A worn toy hand hangs on two uprights, with a rest between them under the wearer's palm. This part is the rest's upper half.

Datum: the joint plane with the lower half, at mid-width; x forward, y toward the palm, z sideways.

- Uprights: plates from 50.2 to 56 mm out on each side. Their lower edge is 7.2 mm up at x = −1 and rises forward at about 12°.
- Each upright has two 3.6 mm pegs pointing outward from 56 to 60 mm, at (−6.4, 10.0) and (2.4, 11.6).
- Covers outside the uprights stand 123.2 mm apart.
- Lower half: fixed by two 2.3 × 6 mm screws from below at x = −2.5, z = ±43.5. Its bosses meet this part's at y = −1.4; the screws enter 4.6 mm.
- Load: up to 90 N from the palm.
- Comfortable on bare skin; sweat and water.
- 100,000 a year.

The palm wants a broad, smooth hump. This one is 54.5 mm from front to back and 11.6 mm high in the middle, and falls to about 4 mm at the ends. At 122.8 mm long it just clears the covers. It is a 1.8 mm ABS shell, open underneath, which keeps it light.

A lug 4 mm thick stands outside each upright, with two ribbed sockets that the pegs press into. Of the 90 N, each lug takes 45 N. The palm bears on the hump's crown at x = −18, 16 mm behind the middle of the pegs, which stand 9 mm apart. This adds a couple of 45 × 16 / 9 = 80 N, so the rear peg is pressed down with about 102 N and the front one up with about 58 N. Spread over the peg's 4 mm, 102 N bends the root of a 3.6 mm ABS peg to 102 × 2 / 4.6 = 44 MPa, about where ABS yields, which leaves no margin. The uprights' designer is therefore asked for 4.4 mm pegs in the same places, which brings the root down to 102 × 2 / 8.4 = 24 MPa, and the sockets here are made for them. Until the uprights have them, this part mustn't be made: a 3.6 mm peg would have 4.3 − 3.6 = 0.7 mm of play between the sockets' ribs, and its root would still bend to 44 MPa. Each lug reaches far enough back and up to keep 1.7 mm of wall behind the rear socket and 1.4 mm above the front one. Three ribs, 1.6 mm thick, run from the hump to each lug to stop it bending. They are 5.8, 6.8 and 7.8 mm high, following the upright's sloping edge just below it.

Two 5.2 mm bosses reach down to y = −1.4. Their pilot holes are 5.4 mm deep for the screws' 4.6 mm.

Injection moulding gives the curved skin and lugs together. The sockets face sideways, so two slides draw them.

CAD program (CadQuery, mm):

```python
"""Palm top."""

from math import cos, hypot, radians, sin
import cadquery as cq

DRAFT, DEEP_DRAFT = 1, 0.6
PLAY = 0.2
CRUSH = 0.1
CRUSH_RIB = 0.6
RELIEF = 0.3
LEAD = 0.3  # lead-in chamfers
MAIN_PIVOT = 4.4  # also the pegs asked for on the uprights
BOSS = 5.2
PILOT = 1.8
RAIL_OUTSIDE = 50
UPRIGHT_INSIDE = RAIL_OUTSIDE + PLAY
UPRIGHT_PLATE = 56
UPRIGHT_PEGS = [(57, -43.8), (66, -44.2)]
PALM_AT = (61, -55)
PALM_TILT = 13
PALM_HALF = 61.5
PALM_SCREWS = [(-2.5, 43.5), (-2.5, -43.5)]
PALM = [(0, -48, 6.5, 11.6), (10, -44.5, 6, 10.6), (20, -35.5, 4.5, 8.8), (30, -24, 5, 7), (40, -15.5, 8, 5.3), (50, -11.3, 11, 4), (PALM_HALF, -10.8, 11.3, 3.8)]
PALM_GUSSETS = [(-5.5, 5.8), (-1, 6.8), (3.5, 7.8)]  # x and height of the ribs that brace each lug, under the foot of the upright
PALM_SEAM = -1.4


def turned(point, angle):
    """A point of a link that is turned by angle."""
    c, s = cos(radians(angle)), sin(radians(angle))
    return (point[0] * c - point[1] * s, point[0] * s + point[1] * c)


LUG_OUTSIDE = PALM_HALF - 1.5
LUG_HOLES = [turned((x - PALM_AT[0], y - PALM_AT[1]), PALM_TILT) for x, y in UPRIGHT_PEGS]


def palm_body(wall=0):
    """The hump that the palm lies on; with wall, the room in it."""
    rows, wires = [(-r[0], *r[1:]) for r in PALM[:0:-1]] + PALM, []
    for k, row in enumerate(rows):
        before, after = rows[max(k - 1, 0)], rows[min(k + 1, len(rows) - 1)]
        back, front = (row[i] + side * wall * 1.15 * hypot(1, (after[i] - before[i]) / (after[0] - before[0])) for i, side in ((1, 1), (2, -1)))
        high, z, width = row[3] - wall * 1.05, row[0], front - back
        edge = min(high * 0.7, 3.4)
        arch = [(back, 0), (back + edge * 0.5, edge * 0.75), (back + width * 0.25, (edge + high * 3) / 4), (back + width * 0.55, high), (front - width * 0.18, (edge + high * 3) / 4), (front - edge * 0.5, edge * 0.75), (front, 0)]
        points = [cq.Vector(x, y, z) for x, y in arch]
        tangents = [cq.Vector(0.15, way, 0).normalized() * (edge * 1.1) for way in (1, -1)]
        curve = cq.Edge.makeSpline(points, tangents=tangents, parameters=[0, 1, 2.6, 4.4, 6, 7.4, 8.4], scale=False)
        wires.append(cq.Wire.assembleEdges([curve, cq.Edge.makeLine(points[-1], points[0])]))
    ends = cq.Workplane("ZX").center(0, -20).rect(2 * (PALM_HALF - wall - 0.1), 80).extrude(20, taper=DRAFT)
    return cq.Workplane(obj=cq.Solid.makeLoft(wires)).intersect(ends)


body = palm_body()

# lugs, whose rear runs down to the hump's edge
side = (
    cq.Workplane("XY", origin=(0, 0, -90))
    .polyline([(-10.6, 0.2), (-10.4, 14), (6.4, 15.9), (7.8, 0.8)])
    .close()
    .extrude(180)
    .edges("|Z")
    .filter(lambda e: e.Center().y > 10)
    .fillet(2.5)
)
lug_middle = (UPRIGHT_PLATE + LUG_OUTSIDE) / 2
lugs = cq.Workplane("ZX", origin=(0, 0.8, 0))
for height in (16, -2):
    lugs = (
        lugs.pushPoints([(lug_middle, -1.4), (-lug_middle, -1.4)])
        .rect(LUG_OUTSIDE - UPRIGHT_PLATE, 18.8)
        .extrude(height, taper=DRAFT)
    )
body = body.union(lugs.intersect(side))

for x, high in PALM_GUSSETS:
    slope = (
        cq.Workplane("ZY", origin=(x + 2, 0, 0))
        .polyline([(44, 1), (UPRIGHT_INSIDE, high), (LUG_OUTSIDE, high), (LUG_OUTSIDE, 1)])
        .close()
        .extrude(4)
    )
    gusset = (
        cq.Workplane("ZX", origin=(x, 1.2, 0))
        .center((43 + UPRIGHT_PLATE + 1) / 2, 0)
        .rect(UPRIGHT_PLATE + 1 - 43, 1.6)
        .extrude(high + 1 - 1.2, taper=DRAFT)
        .intersect(slope)
    )
    body = body.union(gusset).union(gusset.mirror("XY"))

body = body.cut(palm_body(1.8))

# The section of a socket: the peg crushes four thin ribs, which takes up what the mouldings scatter and spares the boss.
crush_holes = (
    cq.Sketch()
    .push(LUG_HOLES)
    .circle((MAIN_PIVOT + RELIEF) / 2)
    .rect(2 * MAIN_PIVOT, CRUSH_RIB, mode="s")
    .rect(CRUSH_RIB, 2 * MAIN_PIVOT, mode="s")
    .circle((MAIN_PIVOT - CRUSH) / 2)
    .clean()
)
sockets = cq.Workplane("XY", origin=(0, 0, UPRIGHT_PLATE)).placeSketch(crush_holes).extrude(PALM_HALF - UPRIGHT_PLATE)
body = body.cut(sockets).cut(sockets.mirror("XY"))

bosses = cq.Workplane("XZ", origin=(0, 3.8, 0)).pushPoints(PALM_SCREWS).circle(BOSS / 2).extrude(3.8 - PALM_SEAM, taper=DRAFT)
body = body.union(bosses)

# Holes in which tapping screws form their thread
seam = cq.Workplane("XZ", origin=(0, PALM_SEAM, 0)).pushPoints(PALM_SCREWS)
pilots = seam.circle((PILOT + 0.1) / 2).extrude(PALM_SEAM - 4, combine=False, taper=DEEP_DRAFT)
leads = (
    cq.Workplane("XZ", origin=(0, PALM_SEAM, 0))
    .pushPoints(PALM_SCREWS)
    .circle((PILOT + 0.1) / 2 + LEAD)
    .extrude(-1.5 * LEAD, taper=45)
)
body = body.cut(pilots).cut(leads)

result = body
```
